Two of these close the front and rear of the floor frame under a measuring machine that weighs 4.4 t with its work; 200 are needed a year. Measured from its middle, each meets the ends of four lengthwise beams, 100 mm wide and 200 mm high, centred at −670, −450, +315 and +670 mm, with their undersides 30 mm above the floor. The floor feet stand under the two inner beams, and if one foot loses the floor, up to 13 kN has to cross to the other beam, 765 mm away. At the rear a service plate stands on top and is held by two M6 screws at +150 and +550 mm, 13 mm outward of the centre line; panel brackets are joined to its outer face, and painted panels leave 1497 mm for the length, in a dry room.

A lost foot is the case that sizes this beam. Taken as a plain lever, 13 kN over 765 mm is 9.9 kN m. A box tube of 100 × 200 × 6 mm has a section modulus of about 170 cm³ with its rounded corners, so it sees 58 MPa, which S235 carries easily. The closed section also resists the twist that an uneven floor brings in, which an open channel would not.

The tube has the height of the beams that it meets, so all tops and undersides lie flush. The upright welds run on the tube's flat side; those along top and bottom must fill the groove over its rounded corners, whose 12 mm radius leaves a gap of 1.6 mm at the root. At 1440 mm it ends level with the outer beams' sides and stays clear of the panels.

It is sawn from stock, and the only machining is two M6 threads through the 6 mm upper wall, one diameter deep. Both ends of the frame use the same piece. At the front those threads stay empty, which is cheaper than keeping two kinds.

The part in OpenSCAD (millimetres):

```openscad
// Stand end beam.

$fn = 96;
eps = 0.01;

SIDES = [-1, 1];
TABLE_D = 2050;
STAND_W = 100;
STAND_H = 200;
STAND_WALL = 6;
STAND_UNDER = 30;
STAND_INSET = 30;
STAND_TOP = STAND_UNDER + STAND_H;
SKIRT_W = 1500;

SERVICE = [1100, TABLE_D - 105, STAND_TOP];
SERVICE_SCREW_D = 6;
SERVICE_SCREWS = [for (s = SIDES) [s * 200, 38, 0]];

BEAM = [SKIRT_W / 2, TABLE_D - STAND_INSET - STAND_W / 2, STAND_UNDER];
BEAM_L = SKIRT_W - 2 * STAND_INSET;

module outline(size, radius) {
    offset(r = radius)
        offset(delta = -radius)
            square(size, center = true);
}

// A tube along x, centred on x and y, that stands on z = 0.
module box_tube(w, h, length, wall) {
    translate([0, 0, h / 2])
        rotate([90, 0, 90])
            difference() {
                linear_extrude(length, center = true)
                    outline([w, h], 2 * wall);
                linear_extrude(length + 2 * eps, center = true)
                    outline([w - 2 * wall, h - 2 * wall], wall);
            }
}

module bore(places, d, depth) {
    for (p = places)
        translate(p - [0, 0, depth + eps])
            cylinder(d = d, h = depth + 2 * eps);
}

difference() {
    box_tube(STAND_W, STAND_H, BEAM_L, STAND_WALL);
    translate(SERVICE - BEAM)
        bore(SERVICE_SCREWS, SERVICE_SCREW_D, STAND_WALL);
}
```
